In a pallet conveyor, supports on both sides of each chain strand carry the drive shaft and two idlers below the strand's rail; we need 540 a year. Taking the shaft's axis as datum, the rail's lower edge is 125 mm above and its side lies flat against the support, cross members leave 370 mm along the line, centred on the shaft, and the idlers turn on M12 bolts 94.5 above and 110 to either side. The 35 mm shaft is fitted from below with its sprockets and flange bearings already on it; a bearing bolts on with two M14 bolts, level with the shaft and 130 apart, and loads the support with about 5 kN in running and 9 kN at a start, mostly along the line.

The shaft arrives as a finished assembly, so a closed hole is no use. The plate has a slot open at the bottom, 47 wide, which leaves 6 mm on each side of the shaft. The bearing's bolts straddle it.

It is laser cut from 10 mm S235 and drilled in a jig, because the holes set the chain's path. The M14 bolts screw straight into the plate. At 9 kN each bolt presses with 4,500 / (14 × 10) = 32 MPa.

The plate is 366 wide at the top, 2 mm short of each cross member, and overlaps the rail by 20 mm for its weld. A 9 kN push 125 mm below the rail bends that width with only 5 MPa, so the lower part can taper to 176. It ends 72 below the shaft. Corners are rounded to 12. It is painted after welding.

CAD program (CadQuery, mm):

```python
"""Drive cheek. About the drive shaft, which rises into the open slot."""

import math
import cadquery as cq

CLEAR = {4: 4.5, 5: 5.5, 6: 6.6, 8: 9, 10: 11, 12: 13.5, 14: 15.5, 16: 17.5, 20: 22}  # ISO 273, medium


def pair(half):
    return (-half, half)


CHAIN_TOP = 800
ENTRY_CROSS = (480, 750, 1180)
PITCH = 19.05
LINK_H = 16.13
TEETH = 15
PITCH_R = PITCH / 2 / math.sin(math.pi / TEETH)
AXLE_Z = CHAIN_TOP - LINK_H / 2 - PITCH_R
AXLE_BOLT = 12
RAIL_Z = 685
TUBE = 60
CROSS_Z = RAIL_Z - TUBE
CHEEK_T = 10
DRIVE_Z = 560
SNUB_GAP = 110
SNUB_Z = AXLE_Z - 2 * PITCH_R
SHAFT_D = 35
UNIT_BOLTS = 130
CHEEK_HALF, CHEEK_FOOT, CHEEK_LOW = (ENTRY_CROSS[2] - ENTRY_CROSS[1] - TUBE) / 2 - 2, 88, 72


def mirrored(right):
    return right + [(-x, z) for x, z in right[::-1]]


top, snub, gap = RAIL_Z + 20 - DRIVE_Z, SNUB_Z - DRIVE_Z, SHAFT_D / 2 + 6
cheek = (
    cq.Workplane("YZ")
    .polyline(mirrored([(gap, gap), (gap, -CHEEK_LOW), (CHEEK_FOOT, -CHEEK_LOW), (CHEEK_HALF, CROSS_Z - DRIVE_Z - 5), (CHEEK_HALF, top)]))
    .close()
    .extrude(CHEEK_T / 2, both=True)
    .edges("|X")
    .fillet(12)
)
cheek = (
    cheek.faces(">X")
    .workplane(origin=(0, 0, 0))
    .pushPoints([(y, snub) for y in pair(SNUB_GAP)])
    .hole(CLEAR[AXLE_BOLT])
)
cheek = (
    cheek.faces(">X")
    .workplane(origin=(0, 0, 0))
    .pushPoints([(y, 0) for y in pair(UNIT_BOLTS / 2)])
    .hole(14)
)

result = cheek
```
